Background: a telescopic arm carries a valve, an angle sensor and a hose clamp on its side. Two arms per machine, six parts a year.

Datum: x along the arm from its swing axis, z up from its centreline, in mm.

- The arm is a steel box, 228.6 mm high with 6.35 mm walls. Pads slide along the inside of this wall from x = 212 to 1,292, so nothing may pierce it.
- Valve, 4 kg: centre (800, 30), M8 screws 62 above and below, reaching 9 deep.
- Sensor, 1.2 kg, 150 in diameter: centre (935, −70), M6 screws 86 above and below.
- Hose clamp, M6 screws 33 to each side of the hose: on one arm at (690, 30) with the hose along x, on the other at (800, −105) with the hose along z.
- One design for both arms. Salt spray.

No screw may enter the box, so the threads need metal of their own. A plate of 9.53 mm S355, welded flat on the arm's side, holds the longest screw, 9 mm deep, and the wall behind it stays whole.

The sensor sits too low for the arm's side alone: its lower screw lies at z = −156, below the box's edge at −114. The plate therefore hangs down to −175. With loads of a few kilograms, 61 mm of overhang is no concern.

The outline, 360 mm long with corners rounded by 15 mm, is drawn round the units' feet and cut away where nothing sits. It has two M8 and six M6 holes. Four of the M6 holes are for the two clamp positions, so each arm leaves one pair unused, which is simpler than stocking two versions. Left open, that pair would let salt water in between the plate and the arm's wall, where no paint reaches, so two M6 × 8 set screws in sealant close it after painting. Set flush with the plate's outer face, they end 1.5 mm short of the wall. All threads run straight through, so the plate fits either way round. Laser cutting and tapping suit six a year.

CAD program (FreeCAD, mm):

```python
"""Valve plate."""

import math
import FreeCAD as App
import Part
from FreeCAD import Vector

T10 = 9.53
BOTH = (1, -1)
ARM_VALVE, ARM_VALVE_SCREW, INCLINOMETER, INCLINOMETER_SCREW = (800, 30), 62, (935, -70), 86
FEED_CLAMPS = {"left": ((690, 30), 0), "right": ((800, -105), 90)}  # each arm uses one pair of threads; M6 x 8 set screws in sealant close the other
CLAMP_SCREW = 33


def outline(*points, r):
    """A plate with a polygon outline in XZ, its corners rounded by r."""
    corners = [Vector(x, -T10 / 2, z) for x, z in points]
    plate = Part.Face(Part.makePolygon(corners + corners[:1])).extrude(Vector(0, T10, 0))
    return plate.makeFillet(r, [e for e in plate.Edges if e.BoundBox.YLength > T10 / 2])


def holes(d, points):
    return [Part.makeCylinder(d / 2, T10 + 2, Vector(x, -T10 / 2 - 1, z), Vector(0, 1, 0)) for x, z in points]


def about(centre, points):
    return [(centre[0] + x, centre[1] + y) for x, y in points]


def polar(start, length, angle):
    return start[0] + length * math.cos(math.radians(angle)), start[1] + length * math.sin(math.radians(angle))


part = outline((745, 105), (660, 85), (660, -25), (745, -130), (840, -175), (1020, -175), (1020, 40), (870, 105), r=15)
part = part.cut(
    holes(6, [polar(at, side * CLAMP_SCREW, heading + 90) for at, heading in FEED_CLAMPS.values() for side in BOTH])
    + holes(8, about(ARM_VALVE, [(0, side * ARM_VALVE_SCREW) for side in BOTH]))
    + holes(6, about(INCLINOMETER, [(0, side * INCLINOMETER_SCREW) for side in BOTH]))
)

result = part
Part.show(result)
```
